The tubular push handle of a lift table ends in two feet, which connect it to brackets on the base. The handle is added last and must come off again with ordinary spanners.

- Above: a steel tube, 32 mm outside and 28 mm inside, cut square. The foot is joined to it for good and must centre itself in it.
- Below: a folded bracket of 4 mm plate, 58 mm wide, square to the tube. It has one 13.5 mm hole on the tube's axis and can be reached from underneath only.
- Room: 56 mm across.
- A 500 N push on the handle, 749 mm above the bracket, is shared by two feet and tries to tip each one forward or back with about 190 Nm. The foot must not work loose.
- Floors are dry and indoors.
- Quantity: 4,000 a year.

With access only from below, the foot itself has to hold the thread. It is turned from S235 bar, which welds well to the tube, and has an M12 thread right through its 24 mm length.

The flange is 46 mm in diameter and 12 mm thick. When the handle is pushed, the foot tips about the flange's rim, 23 mm from the bolt: 190 Nm / 0.023 m = 8.3 kN. An M12 bolt tightened to 60 Nm clamps with about 60 / (0.2 x 0.012) = 25 kN, three times as much. On the tube's own 16 mm radius the pull would be nearly 12 kN. The flange also leaves a 7 mm ledge round the tube for the weld.

A spigot, 27.6 mm in diameter and 12 mm long, enters the tube's 28 mm bore and centres the foot while it is welded. The thread is tapped after welding, so that heat and spatter can't spoil it. The foot is powder coated with the handle.

CAD program (CadQuery, mm):

```python
"""Handle foot."""

import cadquery as cq

EDGE = 0.5
FOOT_D = 46
FOOT_H = 12
FOOT_SPIGOT = (27.6, 12)
FOOT_THREAD = 12

result = (
    cq.Workplane("XY")
    .circle(FOOT_D / 2)
    .extrude(FOOT_H)
    .faces("<Z")
    .edges()
    .chamfer(EDGE)
    .faces(">Z")
    .workplane()
    .circle(FOOT_SPIGOT[0] / 2)
    .extrude(FOOT_SPIGOT[1])
    .faces(">Z")
    .edges()
    .chamfer(EDGE)
    .faces(">Z")
    .workplane()
    .hole(FOOT_THREAD)
)
```
